- Four hollow rubber balls carry a camera under a drone's nose. If one tears, this part must still hold the two frames together there.
- Each ball is 24.6 mm long over its end buttons and has a 5 mm bore. Its necks sit in 9 mm holes, one in each frame.
- In normal flight the part must not stiffen the ball.
- It is pushed in from below by hand, and secured above with a DIN 6799 clip of size 5: 11 mm across, 0.7 mm thick.
- Load after a tear: a 1 kg camera snatched at 10 g, 100 N on one pin.
- Outdoors; 8,000 a year.

The pin passes through the ball and is wider than the frames' 9 mm holes at both ends: a 16 mm disc below, the 11 mm clip above. With the rubber gone, neither frame can slip off. It touches only the rubber. The hanging camera stretches the balls: a clip right on the ball's end would leave it only 0.05 mm to lengthen, and a 5 mm stem would fill the 5 mm bore. So the stem is 3 mm thick between disc and clip, and the clip sits 4 mm above the ball's end, with a 6 mm collar, 1 mm thick, right under it to keep it there. That gives the ball 3 mm to stretch; how much the pin still stiffens it must be tested.

A second collar, also 6 mm across, lies right above the clip and takes the load. The open clip covers about three quarters of this collar's 8.6 mm² step, so 100 N presses there with 16 MPa, and the 3 mm stem sees 14 MPa. Glass-filled nylon is ample and doesn't rust.

The collars are 1 mm wider than the bore, so they must be drawn through the rubber. For that the stem runs on to 14.5 mm beyond the ball and ends in a 6 mm bead that fingers or pliers can grip. Disc, collars and bead would lock the pin in a mould that opened along it, so the mould parts through its axis.

The model, in build123d:

```python
"""Safety pin."""

import math
from functools import cache
from build123d import *

SHAFT_GROOVE_D = 5
SHAFT_CLIP_T = 0.7
DAMPER_SPAN = 17
EYELET_T = 4.6
DAMPER_END, SAFETY_DISC, SAFETY_TOP = (DAMPER_SPAN + EYELET_T) / 2 + 1.5, 16, 26.8
SAFETY_STEM_D, SAFETY_STRETCH, SAFETY_LEDGE = 3, 3, 1  # the stem in the damper, the damper's room to stretch, the collar under the clip


def outline(corners, level=0, inset=0, axis="z"):
    """A sketch square to the axis: a polygon of corners (a, b, radius), drawn in by inset."""
    flat = [Vector(c[0], c[1]) for c in corners]
    hand = math.copysign(1, sum(a.cross(b).Z for a, b in zip(flat, flat[1:] + flat[:1])))
    lay = {"z": lambda p: (p.X, p.Y, level), "y": lambda p: (p.X, level, p.Y), "x": lambda p: (level, p.X, p.Y)}[axis]
    bends = []
    for k, corner in enumerate(corners):
        into, out = (flat[k] - flat[k - 1]).normalized(), (flat[(k + 1) % len(flat)] - flat[k]).normalized()
        point = flat[k] + Vector(-into.Y - out.Y, into.X + out.X) * (hand * inset / (1 + into.dot(out)))
        if len(corner) < 3 or not corner[2]:
            bends.append([lay(point)])
            continue
        turn = math.atan2(into.cross(out).Z, into.dot(out))
        radius = max(corner[2] - inset * hand * math.copysign(1, turn), 0.4)
        leg, bulge = radius * math.tan(abs(turn) / 2), radius / math.cos(turn / 2) - radius
        bends.append([lay(point - into * leg), lay(point + (out - into).normalized() * bulge), lay(point + out * leg)])
    edges = []
    for before, bend in zip(bends[-1:] + bends, bends):
        edges.append(Edge.make_line(before[-1], bend[0]))
        if len(bend) > 1:
            edges.append(Edge.make_three_point_arc(*bend))
    return Face(Wire(edges))


def turned(profile, mode=Mode.ADD):
    """Feature: corners (r, z, radius) revolved about z."""
    revolve(outline(profile, axis="y"), Axis.Z, mode=mode)


@cache
def make_safety_pin():
    """Passes through a damper and leaves it room to stretch. Its disc, and the clip between its collars, are wider than the eyelets' holes."""
    r, stem, ledge = SHAFT_GROOVE_D / 2, SAFETY_STEM_D / 2, DAMPER_END + SAFETY_STRETCH
    seat = ledge + SAFETY_LEDGE
    collar = seat + SHAFT_CLIP_T + 0.05
    with BuildPart() as pin:
        turned([(0, -DAMPER_END - 1.8), (SAFETY_DISC / 2, -DAMPER_END - 1.7, 0.5), (SAFETY_DISC / 2, -DAMPER_END - 0.1), (stem, -DAMPER_END, 0.5),
                (stem, ledge, 0.5), (r + 0.5, ledge + 0.05), (r + 0.5, seat), (r, seat), (r, collar), (r + 0.5, collar), (r + 0.5, collar + 1.2),
                (r, collar + 2), (r, SAFETY_TOP - 3), (r + 0.5, SAFETY_TOP - 2.5), (r + 0.5, SAFETY_TOP - 0.1, 1), (0, SAFETY_TOP)])
    return pin.part


result = make_safety_pin()
```
